Fingers turn a small screw fitting by this part, which must pass on about 0.27 N m, slip beyond that when tightening, and never slip when loosening. Measured back from the front of the screw's collar, the collar is 7.1 mm across and 2.5 mm long; two spring arms follow, 6.5 mm across to 3.9 mm, then narrowing to 5.2 mm at 8.0 mm. Two opposite pawls run from 8.2 to 11.3 mm, reaching a radius of 3.2 mm in front and about 3.4 mm at the rear, each with a crest 0.7 mm wide in front, one square face, and one ramp 30 degrees off the radius that moves out 0.29 mm towards the rear. The part is pushed on from behind and must then stay on, and neighbouring fittings limit it to 10 mm in diameter. The yearly need is 3,000, for a laboratory at 5 to 60 °C.

The part has to stay under 10 mm across. At 8.7 mm its wall goes down to 0.55 mm between the finger flutes and the bore, and to less at the chamfered ends. PEEK is stiff enough for that, and it is injection moulded.

The bore is narrowest, 5.4 mm, at a shoulder 8 mm from the front. The pawls squeeze through it and snap out behind, where it hooks them by 0.5 mm. As the bore widens from there to both ends, the tool pulls straight along the axis with no slide.

Behind the shoulder are eight notches, so the cap clicks every 45 degrees. One side of each is square and catches the pawl for loosening. The other is 8 degrees steeper than the pawl's ramp, which is what the cap turns before it slips, so the two faces then lie flat together. In front, a 7.3 mm bore runs on the collar, and the step behind it passes on the hand's push. Forty fine flutes give grip.

The part in CadQuery (millimetres):

```python
"""Cap."""

import cadquery as cq
from math import cos, radians, sin, tan

COLLAR_D, COLLAR_T = 7.1, 2.5  # the cap's journal, which also takes its push
DRAFT = 0.5
SPRING_D = 6.5
SPRING_HEEL = 1.4
PAWL_R = 3.2
PAWL_W = 0.7
PAWL_RISE = 0.25  # crest and ramp grow so much to the rear: on the bent arm they bear along their length
RAMP = 60  # the pawl's flat ramp, on which the teeth ride; 90 would lie along the arm's travel
FILLET = 0.15  # rounds pawls and teeth
CAP_D, CAP_L, CAP_CHAMFER, CAP_DRAFT = 8.7, 11.3, 0.4, 0.8
FLUTES, FLUTE_R, FLUTE_DEPTH = 40, 0.35, 0.12
CAP_BORE = 5.4
POCKET_L = 3.3
PLAY = 0.1
TEETH, CREST_R, ROOT_R, NOTCH_PLAY = 8, 2.8, 3.47, 0.1
FLANK = RAMP + 8  # steeper by what the cap turns before it slips
SHOULDER = POCKET_L - CAP_L


def slope(length, angle):
    return length * tan(radians(angle))


def ratchet_outline(ramp, rise, play=0):
    """A pawl or, with play, its notch: a ramp that tightens and a square face that loosens."""
    square, foot = -PAWL_W / 2 - play, CREST_R - 1
    heel = PAWL_W / 2 + slope(PAWL_R - CREST_R, 90 - RAMP) + rise / sin(radians(RAMP)) + play
    return [(square, foot), *((heel + slope(CREST_R - y, 90 - ramp), y) for y in (foot, CAP_D / 2)), (square, CAP_D / 2)]


taper = slope(CAP_L, CAP_DRAFT)

# fine and straight
knurl = cq.Wire.makeCircle(FLUTE_R, cq.Vector(CAP_D / 2 - FLUTE_DEPTH + FLUTE_R, 0, 0), cq.Vector(0, 0, 1))
flute = cq.Solid.extrudeLinear(cq.Face.makeFromWires(knurl), cq.Vector(-taper, 0, -CAP_L))
flutes = [flute.rotate(cq.Vector(0, 0, 0), cq.Vector(0, 0, 1), i * 360 / FLUTES) for i in range(FLUTES)]

# the chamfers are measured along the drafted wall
chamfer_x = CAP_CHAMFER * sin(radians(CAP_DRAFT))
chamfer_z = CAP_CHAMFER * cos(radians(CAP_DRAFT))
cap = (
    cq.Workplane("XZ")
    .polyline([
        (CAP_D / 2 - CAP_CHAMFER, 0), (COLLAR_D / 2 + PLAY, 0), (COLLAR_D / 2 + PLAY, -COLLAR_T),
        (SPRING_D / 2 + PLAY, -COLLAR_T), (SPRING_D / 2 + PLAY, -COLLAR_T - SPRING_HEEL),
        (CAP_BORE / 2, SHOULDER), (CAP_BORE / 2, -CAP_L), (CAP_D / 2 - taper - CAP_CHAMFER, -CAP_L),
        (CAP_D / 2 - taper + chamfer_x, -CAP_L + chamfer_z), (CAP_D / 2 - chamfer_x, -chamfer_z),
    ])
    .close()
    .revolve(360, (0, 0, 0), (0, 1, 0))
)

# ratchet teeth; the pawls snap out behind the pocket's floor
notch = (
    cq.Workplane("XY", origin=(0, 0, SHOULDER))
    .polyline(ratchet_outline(FLANK, PAWL_RISE, NOTCH_PLAY))
    .close()
    .extrude(-POCKET_L)
    .intersect(cq.Workplane("XY", origin=(0, 0, SHOULDER)).circle(ROOT_R).extrude(-POCKET_L))
)
pocket = cq.Workplane("XY", origin=(0, 0, SHOULDER)).circle(CREST_R).extrude(-POCKET_L)
for i in range(TEETH):
    pocket = pocket.union(notch.rotate((0, 0, 0), (0, 0, 1), i * 360 / TEETH))
pocket = pocket.edges("|Z").fillet(FILLET)

# the pocket widens towards its mouth
outline = pocket.faces(">Z").wires().val()
mouth = outline.offset2D(slope(POCKET_L, DRAFT), "intersection")[0].moved(cq.Location(cq.Vector(0, 0, -POCKET_L)))
cap = cap.cut(cq.Workplane(obj=cq.Solid.makeLoft([outline, mouth])))

result = cq.Workplane(obj=cap.val().cut(*flutes))
```
